In a slipping clutch, a disc spring presses this plate against a friction ring, and the plate must also take its share of the torque into the hub. Taking the friction side as datum, the ring there covers 73.6 to 124 mm diameter. On the far side the spring's outer rim bears at 116 mm diameter with 7.7 kN. The hub's barrel runs through the centre: 63.5 mm round, with two flats 57.15 mm apart, along which the plate slides freely as the ring wears. It carries 117 N m in either direction. A chain passing outside limits the diameter to 140 mm. The place is dry and dusty, and the volume is 6,000 a year.

A flat disc with one shaped hole can be blanked and pierced in a single stroke, so I use C45 strip, then grind the friction side flat and blacken the plate.

The outside is 127 mm, 1.5 mm beyond the friction ring all round. The hole copies the barrel with 0.3 mm of play: 63.8 mm round and 57.45 mm across the flats. Its four blunt corners have a 1 mm radius, which still clears the edges of the barrel's flats. Torque is passed near those edges, about 13.6 mm from the middle of each flat, with 117 / (2 × 0.0136) = 4.3 kN at each of two places.

The spring pushes 7.5 mm outside the ring's mean radius, which tries to dish the plate. At 6.35 mm thick, the ring moment of 7,700 × 7.5 / 2π = 9.2 N m gives about 60 MPa at the hole.

The model, in build123d:

```python
"""Pressure plate."""

from build123d import *

INCH = 25.4
OUTER_D = 5 * INCH
BARREL_D = 2.5 * INCH
FLATS = 2.25 * INCH  # across the barrel's two flats
PLATE_T = INCH / 4
PLATE_PLAY, HOLE_CORNER_R = 0.3, 1  # the hole's blunt corners clear the edges of the flats


def barrel_hole():
    """The punched hole that slides on the barrel and is driven by its flats."""
    with BuildSketch() as hole:
        Circle((BARREL_D + PLATE_PLAY) / 2)
        Rectangle(OUTER_D, FLATS + PLATE_PLAY, mode=Mode.INTERSECT)
        fillet(vertices().filter_by(lambda v: abs(v.Y) > FLATS / 2), HOLE_CORNER_R)
    return hole.sketch


with BuildPart() as plate:
    with BuildSketch():
        Circle(OUTER_D / 2)
        add(barrel_hole(), mode=Mode.SUBTRACT)
    extrude(amount=PLATE_T)

result = plate.part
```
